This block feeds and drains 96 wells at once in a plate washer. Origin: middle of its underside.

- Wells: 12 x 8, 9 mm apart. Each has a suction tube (1.4 outside, 34 long, tip at x + 1, z = -15) and a filling tube (0.9 outside, 18.8 long, tip at x - 1, z = -10.5), both held and sealed for good.
- End faces at y = ±50, 138 x 27. The rear, y = -50, meets a bar with the liquid's pocket (40 x 4.8 at x = -24, z = 6.6) and the suction port (6.2 at x = 24, z = 19.2). A flat plate closes the front.
- Cord seals, 1.5 thick, two a face: 114 x 8.8 at z = 6.6 and 114 x 10 at z = 19.2. Each has an ear at both ends, out to x = ±59, and the lower one has a bridge across its middle, all 1.1 thick.
- Rods pass along y at z = 14: 5 thick at x = -62.5, 6.35 at x = 62.5.
- Flange on top, z = 27: M3 at (±18, 7), (±18, -27) and (0, 12).
- 1 bar, -600 mbar; even filling, no trapped air, brushable. 300 a year.

PET takes epoxy and machines cleanly, so one block is milled and drilled.

Each end has two chambers, 110 long and 12 deep. Galleries join them, one of each kind for each column of wells, and can be brushed from the ends. The suction galleries, 5.2 across at z = 18.9, run through. The tubes stand 2.7 proud in them, so waste does not run back.

The filling galleries are 4.5 across at z = 6.7. Six run through; six are drilled 46.5 from each end and stay blind, so a quarter of the flow rinses the front chamber.

The suction tubes pass 0.9 beside the filling galleries. Upright filling tubes would enter near the galleries' edge, so they lean 4 degrees and open just under the crown, where air leaves first.

Tube holes are 0.05 larger, for epoxy. Grooves 1.2 deep squeeze the seals by 20 %. Rod holes of 5.3 and 6.7 refuse a turned block.

CAD program (CadQuery, mm):

```python
"""Head body."""

import math
import cadquery as cq

LEAD_IN = 0.4
WELL_PITCH = 9
COLUMNS = 12
ROWS = 8
HEAD_L, HEAD_W, HEAD_H, HEAD_EDGE = 138, 100, 27, 0.5
NEEDLE_GAP = 2                                      # the suction needle stands on the +x side of its well
SUCTION_NEEDLE, FILL_NEEDLE = (1.4, 0.9, 34, 15), (0.9, 0.6, 18.8, 10.5)
FILL_LEAN = 4                                       # degrees; no drilled gallery has room over an upright dispensing needle
NEEDLE_PLAY, NEEDLE_LEAD_IN = 0.05, 0.15            # epoxy wicks into the play from the lead-in, and seals each needle
SUCTION_HOLE, FILL_HOLE = SUCTION_NEEDLE[0] + NEEDLE_PLAY, FILL_NEEDLE[0] + NEEDLE_PLAY
SUCTION_PILOT = (1.5, 6)                            # starts that hole's long drill
FILL_SLOT, SUCTION_SLOT = (6.6, 4.8), (19.2, 6)
SLOT_L, SLOT_DEPTH = 110, 12
FILL_GALLERY, SUCTION_GALLERY = (-2.9, 6.7, 4.5), (NEEDLE_GAP / 2, 18.9, 5.2)
BLIND_DEPTH = HEAD_W / 2 - 3.5
GROOVE_W = 2
GROOVE_DEPTH = 1.2
SEAL_OFF = 2
SEAL_EAR = 1.6
TIE_X = 62.5
TIE_Z = 14
TIE_HOLES = (5.3, 6.7)
KNOB_Y = -10
FLANGE_SCREWS = [(a * 18, b * 17) for a in (-1, 1) for b in (-1, 1)]
GUIDE_Y = 22
INSERTS, INSERT_D, INSERT_L = [*FLANGE_SCREWS, (0, GUIDE_Y)], 4, 4


def drilled(d, depth):
    """A passage that ends in the drill's point."""
    tip = d / 2 * math.tan(math.radians(20))
    return (
        cq.Workplane("XY")
        .polyline([(0, -HEAD_W / 2), (d / 2, -HEAD_W / 2), (d / 2, depth - HEAD_W / 2), (0, depth + tip - HEAD_W / 2)])
        .close()
        .revolve(360, (0, 0), (0, 1))
    )


X = (1, 0, 0)
Y = (0, 1, 0)
NX = (-1, 0, 0)
NY = (0, -1, 0)
NZ = (0, 0, -1)
WELLS = [((i - (COLUMNS - 1) / 2) * WELL_PITCH, (j - (ROWS - 1) / 2) * WELL_PITCH) for i in range(COLUMNS) for j in range(ROWS)]
GALLERY_X = sorted({x for x, _ in WELLS})
FILL_TIPS = [(x - NEEDLE_GAP / 2, y, -FILL_NEEDLE[3]) for x, y in WELLS]


def seal_groove(slot, end):
    """The groove round a chamber's mouth, in (x, z), with pockets for the seal's ears and bridge."""
    z, high = slot
    outer, inner = 2 * SEAL_OFF + GROOVE_W, 2 * SEAL_OFF - GROOVE_W
    mouth = cq.Workplane(end).center(0, z)
    ears = mouth.slot2D(SLOT_L + 2 * (SEAL_OFF + SEAL_EAR) + GROOVE_W, GROOVE_W).extrude(-GROOVE_DEPTH)
    groove = (
        mouth.slot2D(SLOT_L + outer, high + outer).extrude(-GROOVE_DEPTH)
        .union(ears)
        .cut(mouth.slot2D(SLOT_L + inner, high + inner).extrude(-GROOVE_DEPTH))
    )
    if slot == FILL_SLOT:
        groove = groove.union(mouth.slot2D(high + outer - 0.4, GROOVE_W, 90).extrude(-GROOVE_DEPTH))
    return groove


ends = [cq.Plane((0, -HEAD_W / 2, 0), X, NY), cq.Plane((0, HEAD_W / 2, 0), NX, Y)]
body = (
    cq.Workplane("XY")
    .box(HEAD_L, HEAD_W, HEAD_H, centered=(True, True, False))
    .faces(">Z").edges().chamfer(HEAD_EDGE)
)
for end in ends:
    for z, high in (FILL_SLOT, SUCTION_SLOT):
        body = body.cut(cq.Workplane(end).center(0, z).slot2D(SLOT_L, high).extrude(-SLOT_DEPTH))
        body = body.cut(seal_groove((z, high), end))

front = cq.Workplane(ends[0])
for (across, z, d), columns in ((FILL_GALLERY, GALLERY_X[::2]), (SUCTION_GALLERY, GALLERY_X)):
    body = body.copyWorkplane(front).pushPoints([(x + across, z) for x in columns]).hole(d)
for x, d in zip((-TIE_X, TIE_X), TIE_HOLES):
    body = body.copyWorkplane(front).pushPoints([(x, TIE_Z)]).cskHole(d, d + 2 * LEAD_IN, 90)

blind = drilled(FILL_GALLERY[2], BLIND_DEPTH).mirror("XZ", union=True).val()
body = body.cut(
    cq.Workplane("XY")
    .pushPoints([(x + FILL_GALLERY[0], 0, FILL_GALLERY[1]) for x in GALLERY_X[1::2]])
    .eachpoint(lambda loc: blind.moved(loc))
)

body = (
    body.copyWorkplane(cq.Workplane("XY", origin=(0, KNOB_Y, HEAD_H)))
    .pushPoints(INSERTS)
    .hole(INSERT_D, INSERT_L + 0.6)
)

underside = cq.Workplane(cq.Plane((0, 0, 0), X, NZ))
suction = [(x + NEEDLE_GAP / 2, y) for x, y in WELLS]
pilot_d, pilot_depth = SUCTION_PILOT
body = body.copyWorkplane(underside).pushPoints(suction).hole(SUCTION_HOLE, SUCTION_GALLERY[1])
body = (
    body.copyWorkplane(underside)
    .pushPoints(suction)
    .cskHole(pilot_d, pilot_d + 2 * NEEDLE_LEAD_IN, 90, pilot_depth)
)

start = FILL_NEEDLE[3] - NEEDLE_LEAD_IN             # begun clear of the face, which slants to them
fill_hole = (
    cq.Workplane("XZ")
    .polyline([
        (0, start),
        (FILL_HOLE / 2 + 2 * NEEDLE_LEAD_IN, start),
        (FILL_HOLE / 2, start + 2 * NEEDLE_LEAD_IN),
        (FILL_HOLE / 2, start + FILL_GALLERY[1]),
        (0, start + FILL_GALLERY[1]),
    ])
    .close()
    .revolve(360, (0, 0), (0, 1))
    .rotate((0, 0, 0), Y, -FILL_LEAN)
    .val()
)
body = body.cut(cq.Workplane("XY").pushPoints(FILL_TIPS).eachpoint(lambda loc: fill_hole.moved(loc)))

result = body
```
